- Pulls a drive wheel's hub onto its tapered shaft and keeps it there.
- Screw: one M8 in the shaft's end, head 13 mm across, tightened to 20 kN.
- Hub face: the bore is 18 mm there, and a keyway reaches 12.3 mm from the axis. The shaft ends 1 mm below the face.
- Two M6 puller holes in the hub, 19 mm from the axis, must stay open.
- It comes off at every tyre change, at customers' sites.
- Two on each truck, so 400 a year.

The plate bridges from the screw's head to the hub. At 28 mm diameter it overlaps the 18 mm bore by 5 mm all round, covers the keyway, and stays 2 mm clear of the puller holes. The hub sees 20 kN on about 340 mm², near 60 MPa.

The head is the hard spot. Between its 13 mm rim and an 8.4 mm hole there are 77 mm², so the pressure is 259 MPa. Mild steel with a yield of 235 MPa would dent and lose the preload after a few tyre changes. 42CrMo4 holds it.

At 5 mm thick, the shear round the head is 20,000/(π x 13 x 5) = 98 MPa. Bending loads the plate more. The head presses at a mean radius of 5.35 mm and the bore's edge holds at 9 mm, so the moment across a diameter is 10,000 x 2/π x 3.65 = 23,200 N mm. The section there, 28 x 5 mm less the hole, has a modulus of 82 mm³. That gives about 285 MPa on average. At the hole's edge a ring plate loaded and held at these radii carries 2,690 N mm on each millimetre, so 6 x 2,690/5² = about 650 MPa. Mild steel would dish, so the bar must be 42CrMo4 quenched and tempered, which yields at 750 MPa in this size. The plate is a plain disc without a recess or a right way round, faced, drilled and parted off the bar, then blackened.

CAD program (FreeCAD, mm):

```python
"""Wheel end plate."""

import FreeCAD as App
import Part
from FreeCAD import Vector

END_PLATE = (28, 5)
END_PLATE_HOLE = 8.4


def make_end_plate():
    plate = Part.makeCylinder(END_PLATE[0] / 2, END_PLATE[1])
    hole = Part.makeCylinder(END_PLATE_HOLE / 2, END_PLATE[1], Vector(0, 0, 0))
    return plate.cut(hole)


result = make_end_plate()
Part.show(result)
```
